- Carries a desk arm, two part fixtures and a supply connector; stands on a bench or is bolted to it.
- Datum: the arm's upright axis at (0, 0), in mm.
- On top lies a 5 mm cover, 350 square, centred at (−86.5, 0). Its 20 M5 screws stand at y ±157.5, x −244 to 71, every 35.
- Arm's foot: eight M5 on an 88 circle, the first on the x axis.
- Low fixture, M5 from (−208.5, −44.5): (±46.5, 0 and ±73.5), (±33.5, ±86.5).
- High fixture, M5 from (−208.5, 102.5): (±46.5, ±20), (±33.5, ±33).
- Connector: M5 at (56, −140) and (68, −140). Lead clip: M4 at (18.5, −151).
- Bench bolts, M6 from below: (−236.5, ±125), (63.5, ±125).
- Screws from above reach 6.2 to 7.6 below the cover and must not touch the bench.
- Tilting moment 11 N m; mass up to 3 kg; indoors; 100 a year.

The screws set the thickness. All but one reach 7 mm below the cover at most, so 8 mm keeps their tips off the bench. The lead clip's M4 x 16 reaches 7.6 mm, and the 0.4 mm left is too little: with the screw 0.35 mm long, as its standard allows, and plate and cover each 0.2 mm thin, its tip stands out by 0.35 mm. The lead clip's designer is therefore asked for a second 0.8 mm washer under that screw's head; the screw then reaches 6.8 mm, and clears the bench by 0.45 mm even in that case. With that washer, 8 mm is enough for every screw. The shortest M5 still gets 6.2 mm of thread, more than its own diameter.

The tilting moment is small: 11 N m on eight screws on an 88 circle pulls the worst one with 11 / (4 x 0.044) = 63 N.

Mass decides the material. At 350 x 350 x 8 mm, aluminium 6061-T6 weighs 2.6 kg; steel would weigh 7.7 kg against the 3 kg allowed.

The plate has the cover's outline, so the two edges line up. It is cut by laser, then drilled and tapped in a jig. All 53 holes go straight through: 48 M5, one M4 and four M6. Through holes are easy to tap and clear of chips. The M6 holes lie under the cover, out of sight.

The model, in CadQuery:

```python
"""Base plate."""

import math
import cadquery as cq

FOOT_PCD = 88
CLIP_SCREW = 11
INLET_X = 86.5
INLET_Y = -140
CLIP_X = 18.5
INLET_SCREWS = [(-30.5, 0), (-18.5, 0)]
PLATE = 350
PLATE_X = -86.5
BASE_T = 8
EDGE_PITCH, EDGE_COUNT = 35, 10
BENCH_PITCH, BENCH_D = (300, 250), 6  # four M6 under the cover, to bolt the plate to its bench from below
FIXTURE_X = -208.5
FIXTURE_W = 80
LUG = 13
TRAY_Y = -44.5
TRAY_L = 160
BLOCK_Y = 102.5
BLOCK_L = 53


def polar(r, angles):
    return [(r * math.cos(math.radians(a)), r * math.sin(math.radians(a))) for a in angles]


def lug_places(length, middle):
    """Each lug's root on the fixture's wall, and the way it points."""
    x, y = (FIXTURE_W - LUG) / 2, (length - LUG) / 2
    sides = [(s * FIXTURE_W / 2, t, 90 - 90 * s) for s in (1, -1) for t in ((-y, 0, y) if middle else (-y, y))]
    return sides + [(t, s * length / 2, 90 * s) for s in (1, -1) for t in (-x, x)]


def lug_holes(length, middle):
    return [(x + dx, y + dy) for x, y, a in lug_places(length, middle) for dx, dy in polar(LUG / 2, [a])]


FOOT_HOLES = polar(FOOT_PCD / 2, range(0, 360, 45))
EDGE_HOLES = [(PLATE_X + (k - (EDGE_COUNT - 1) / 2) * EDGE_PITCH, s * (PLATE - EDGE_PITCH) / 2) for s in (-1, 1) for k in range(EDGE_COUNT)]
FIXTURE_HOLES = [(FIXTURE_X + x, y0 + y) for y0, holes in ((TRAY_Y, lug_holes(TRAY_L, True)), (BLOCK_Y, lug_holes(BLOCK_L, False))) for x, y in holes]
INLET_HOLES, CLIP_HOLES = [(INLET_X + x, INLET_Y + y) for x, y in INLET_SCREWS], [(CLIP_X, INLET_Y - CLIP_SCREW)]
DECK_HOLES = EDGE_HOLES + FIXTURE_HOLES + FOOT_HOLES + INLET_HOLES
BENCH_HOLES = [(PLATE_X + s * BENCH_PITCH[0] / 2, t * BENCH_PITCH[1] / 2) for s in (-1, 1) for t in (-1, 1)]


result = (
    cq.Workplane("XY", origin=(0, 0, BASE_T))
    .moveTo(PLATE_X, 0)
    .rect(PLATE, PLATE)
    .extrude(-BASE_T)
    .pushPoints(DECK_HOLES)
    .hole(5)
    .pushPoints(CLIP_HOLES)
    .hole(4)
    .pushPoints(BENCH_HOLES)
    .hole(BENCH_D)
)
```
